- Turns the workpiece of an internal grinder at 280 to 800 rpm; bores must be round within 3 µm.
- Datum: the rear face of the chuck's adapter plate. Sizes run back from it.
- Plate: bore 40 mm, 6 mm deep; three M6 screws on a 68 mm circle.
- A fixed cap with a 58.5 mm bore ends 12 mm back. A fixed rear cap has a 46.5 mm bore at 355 to 359 mm.
- Bearings, bore 50 mm: two at 28 to 60 mm, one at 323 to 339 mm, then a nut M50 x 1.5. A loose spacer tube, 58 over 50.1 mm, fills the shaft between them and passes on the nut's clamping.
- Two belt pulleys, bore 40 mm, at 361 to 411 mm, on one key 12 x 8 x 45 mm.
- A clamping cylinder's adapter screws on behind them by M40 x 1.5. It centres on 36 mm and seats on the spindle's end, outside 27 mm, 443 mm back.
- A 22 mm draw bar slides through the middle.
- Peak loads: 24 N·m, 100 N from grinding, and 7,500 N of clamping pull, which compresses the spindle.
- 20 a year, in grease.

Everything behind the front flange goes on from the tail, so the diameters grow toward the nose: 36, 40, 46, 50 and 58 mm, then a 100 mm flange in one piece with the shaft. The plate bolts straight to this flange and centres on a ground pilot of 39.98 mm, which leaves few joints between bearings and work.

The bearing seats are ground to 50.008 mm, a light press that leaves no play. Between them the shaft is relieved to 49 mm. The 58 mm shoulder stops the front pair, and the 46 mm one stops the pulleys.

A 26 mm bore gives the draw bar 2 mm all round. The clamping pull presses on the tail's end ring, 34 over 27 mm after its chamfer: 7,500/335 = 22 MPa. The thinnest place is under the keyway, with 2 mm over the bore, but the key's force is only 24/0.02 = 1,200 N.

42CrMo4 is turned, gun-drilled and nitrided, which hardens seats and threads with little distortion. Seats and pilots are ground last.

CAD program (CadQuery, mm):

```python
"""Work spindle, along x with its tail toward -x; the brief's datum, the plate's rear face, is at x = 347."""

import cadquery as cq

WORK_BEARING, WORK_BEARINGS_X = (50, 80, 16), (8, 287, 303)  # 7010
SPINDLE_BORE, NOSE_X, TAIL_X = 26, (337, 347), -84
TAIL_PILOT_D, TAIL_END = 36, -96  # the cylinder adapter is centred on this pilot, and seats on its end
WORK_SEAT_D, WORK_PILOT_D = WORK_BEARING[0] + 0.008, 39.98  # seats k5
CHUCK_PLATE_SCREWS = (6, 68, 3)  # thread, bolt circle, count
PULLEY_W = 25
PULLEYS_X = (-39, -64)
SPINDLE_HUB = (40, 12)
KEY_L = 45
KEYWAY_FLOOR = 15


def steps(start, *lands, hole=0, edge=0):
    """A turned profile from start: each land is (diameter, where it ends); edge chamfers both ends."""
    points, place = [], start
    for d, end in lands:
        points, place = [*points, (place, d / 2), (end, d / 2)], end
    if edge:
        first, last = points[0][1], points[-1][1]
        points = [(start, first - edge), (start + edge, first), *points[1:-1], (place - edge, last), (place, last - edge)]
    return [(start, hole / 2), *points, (place, hole / 2)]


# tail M40 x 1.5, bearing nut M50 x 1.5
profile = steps(
    TAIL_END,
    (TAIL_PILOT_D - 0.01, TAIL_X),
    (40, PULLEYS_X[0] + PULLEY_W),
    (46, -7),
    (50, WORK_BEARINGS_X[0] + 4),
    (WORK_SEAT_D, WORK_BEARINGS_X[0] + 22),
    (49, WORK_BEARINGS_X[1] - 6),
    (WORK_SEAT_D, WORK_BEARINGS_X[2] + WORK_BEARING[2]),
    (58, NOSE_X[0]),
    (100, NOSE_X[1]),
    (WORK_PILOT_D, NOSE_X[1] + 5),
    hole=SPINDLE_BORE,
    edge=1,
)
spindle = cq.Workplane("XY").polyline(profile).close().revolve(360, (0, 0, 0), (1, 0, 0))

keyway = (
    cq.Workplane("XY", origin=(PULLEYS_X[0], 0, KEYWAY_FLOOR))
    .slot2D(KEY_L, SPINDLE_HUB[1])
    .extrude(SPINDLE_HUB[0] - KEYWAY_FLOOR)
)

thread, bolt_circle, count = CHUCK_PLATE_SCREWS
tapped_holes = (
    cq.Workplane("YZ", origin=(NOSE_X[0], 0, 0))
    .polarArray(bolt_circle / 2, 90, 360, count)
    .circle(thread / 2)
    .extrude(NOSE_X[1] - NOSE_X[0])
)

result = spindle.cut(keyway).cut(tapped_holes)
```
